- Holds hinge and motor of a tipping tray as one unit that is built on the bench.
- Datum: hinge axis at mid-width; x toward the motor, y rearward, z up, mm.
- Mounting face at z -52.5; M5 at x 18 and 124, y -2 and -17.
- Hinge: two flanged bearings, 21 outside, flanges bearing outward at y ±52, each under a cap with three M3 on a 29 circle. The 12 mm shaft arrives with its arms already fixed.
- Gear motor: face at y 52, axis at x 110, z 0; pilot 35, four M4 on a 44 circle.
- M5 sensor, rear side: x 77.7, z -10.6.
- Stop bar, 96 long, M4 ends: x -8.9, z 31.3. It takes the tray's blows.
- Link screw at x -8.8, z -39, tightened from the front with a 4 mm key.
- A link pulls hinge and motor together with 440 N.
- Roof at z 45. 3,000 a year.

The 440 N pull runs between hinge and motor, so both belong in one piece that closes the force on itself. A U of 4 mm 5052, laser-cut and bent, does that without welds. On one bearing seat the full pull gives 440 / (21 x 4) = 5 MPa.

Bending would spoil the line of two finished seats, so they are cut small and reamed together afterwards.

The shaft comes with its arms on and can't be threaded through closed holes. Each seat is therefore open on the side away from the motor by a 12.6 mm slot, which passes the 12 mm journal but not the 21 mm bearing. The link pulls toward the closed side.

A slotted seat could close under the stop bar's blows, so both cheeks run up to the bar in full depth. Toward the motor, the front cheek drops to 24 mm and the rear one stays tall round the motor's flange. A 6.5 mm hole in the front cheek lets the key through. A 70 x 50 window lightens the floor.

The part in build123d (millimetres):

```python
"""Tilt frame. The origin is on the mounting face at mid-width, with z up; the hinge axis lies at x -140, z 52.5.

HINGE, MOTOR_AT and FRAME_SCREWS are places in the robot: z counts from the ground, 17.5 below the mounting face, and mid-width is at y -85.
"""

import math
from build123d import *

def polar(radius, angle, about=(0, 0)):
    return about[0] + radius * math.cos(math.radians(angle)), about[1] + radius * math.sin(math.radians(angle))


def crossing(a, reach_a, b, reach_b):
    """The point at these distances from a and b, on the left of the line from a to b."""
    span = math.dist(a, b)
    turn = math.acos((reach_a**2 + span**2 - reach_b**2) / (2 * reach_a * span))
    return polar(reach_a, heading(a, b) + math.degrees(turn), a)


def heading(a, b):
    return math.degrees(math.atan2(b[1] - a[1], b[0] - a[0]))


TOP = 118
ARM_YS = (-55, -115)
CLEAR = {2: 2.4, 3: 3.4, 4: 4.5, 5: 5.5}  # ISO 273 medium
HINGE_BEARING = (12, 14.6, 21, 5)
BASE_Z = 13.5
BASE_T = 4
DECK = BASE_Z + BASE_T
HINGE, MOTOR_AT = (-140, 70), (-30, 70)
ROCKER, CRANK, LINK = 40, 23, 102
ROCKER_PIN = crossing(MOTOR_AT, LINK + CRANK, HINGE, ROCKER)  # dead centre with the tray level
TILT = heading(HINGE, crossing(MOTOR_AT, LINK - CRANK, HINGE, ROCKER)) - heading(HINGE, ROCKER_PIN)  # 71 degrees, at the other dead centre
HOME_ANGLE = heading(MOTOR_AT, ROCKER_PIN)
HOME_AT = polar(CRANK + 11, HOME_ANGLE, MOTOR_AT)
ARM_KNEE = (65, 10)
ARM_NECK = 16
STOP_SLEEVE_D = 12
STOP_REACH = 28
STOP_EAR_R = 7
NECK_ANGLE = heading((0, 0), (ARM_KNEE[0] - ARM_NECK / 2, ARM_KNEE[1])) + TILT
STOP_AT = polar(STOP_SLEEVE_D / 2, NECK_ANGLE + 90, polar(STOP_REACH, NECK_ANGLE, polar(ARM_NECK / 2, TILT + 90, HINGE)))
FRAME_X, FRAME_W, FRAME_T, FRAME_LOW = (-156, -2), 104, 4, 24
FRAME_Y = sum(ARM_YS) / 2
FRAME_SCREWS = [(x, y) for x in (-122, -16) for y in (-87, -102)]
FRAME_WINDOW, KEY_HOLE_D = (70, 50), 6.5
FRAME_WINDOW_X = (FRAME_SCREWS[0][0] + FRAME_SCREWS[-1][0]) / 2
MOTOR_PILOT_D = 35
MOTOR_PCD = 44
SHAFT_D = HINGE_BEARING[0]
BEARING_CAP_PCD = 29
FAR = 300  # beyond every piece


def bent_section(plane, middle, t):
    """The section of a sheet that follows a line of square corners, with an inner radius of t."""
    with BuildSketch(plane) as section:
        with BuildLine():
            FilletPolyline(*middle, radius=1.5 * t)
        trace(line_width=t)
    return section.sketch


seat = HINGE_BEARING[2]

(x0, x1), t, leg = FRAME_X, FRAME_T, (FRAME_W - FRAME_T) / 2
hinge, motor, home, stop = ((x, z - DECK) for x, z in (HINGE, MOTOR_AT, HOME_AT, STOP_AT))
ear, cheek = hinge[0] - x0, x1 - motor[0]
peak, high = stop[1] + STOP_EAR_R, motor[1] + cheek  # the cheeks run up to the stop bar in full depth, so that its blows don't close the slotted seats
front = [(x0, 0), (x1, 0), (x1, FRAME_LOW), (hinge[0] + 4 * ear, FRAME_LOW), (hinge[0], peak), (x0, peak)]
rear = [(x0, 0), (x1, 0), (x1, high), (motor[0] - cheek, high), (hinge[0], peak), (x0, peak)]
with BuildPart() as cheeks:
    for corners, way in ((front, 1), (rear, -1)):
        with BuildSketch(Plane.XZ) as outline:
            Polygon(*corners, align=None)
            fillet(outline.vertices().filter_by(lambda v: v.Y > FRAME_LOW + 1 and v.X > x0 + 1), 12)
            fillet(outline.vertices().filter_by(lambda v: abs(v.Y - FRAME_LOW) < 0.01), 4)
            fillet(outline.vertices().sort_by_distance((x0, peak))[0], STOP_EAR_R)
        extrude(amount=way * FRAME_W)
with BuildPart() as frame:
    extrude(bent_section(Plane.YZ, [(-leg, TOP), (-leg, t / 2), (leg, t / 2), (leg, TOP)], t), FAR, both=True)
    add(cheeks.part, mode=Mode.INTERSECT)
    with BuildSketch(Plane.XZ):  # seats for F6801s; the shaft, with its arms on, comes in through the slots
        with Locations(hinge):
            Circle(seat / 2)
            Rectangle(2 * ear, SHAFT_D + 0.6, align=(Align.MAX, Align.CENTER))
            with PolarLocations(BEARING_CAP_PCD / 2, 3):
                Circle(3 / 2)
        with Locations(stop):
            Circle(CLEAR[4] / 2)
    extrude(amount=FRAME_W, both=True, mode=Mode.SUBTRACT)
    with BuildSketch(Plane.XZ):
        with Locations(motor):
            Circle(MOTOR_PILOT_D / 2 + 0.15)
            with PolarLocations(MOTOR_PCD / 2, 4, 45):
                Circle(CLEAR[4] / 2)
        with Locations(home):
            Circle(CLEAR[5] / 2)
    extrude(amount=-FRAME_W, mode=Mode.SUBTRACT)
    with BuildSketch(Plane.XZ):  # lets a key reach the link pin, through the front arm
        with Locations((ROCKER_PIN[0], ROCKER_PIN[1] - DECK)):
            Circle(KEY_HOLE_D / 2)
    extrude(amount=FRAME_W, mode=Mode.SUBTRACT)
    with BuildSketch():
        with Locations(*[(x, y - FRAME_Y) for x, y in FRAME_SCREWS]):
            Circle(CLEAR[5] / 2)
        with Locations((FRAME_WINDOW_X, 0)):
            RectangleRounded(*FRAME_WINDOW, 8)
    extrude(amount=t, mode=Mode.SUBTRACT)

result = frame.part
```
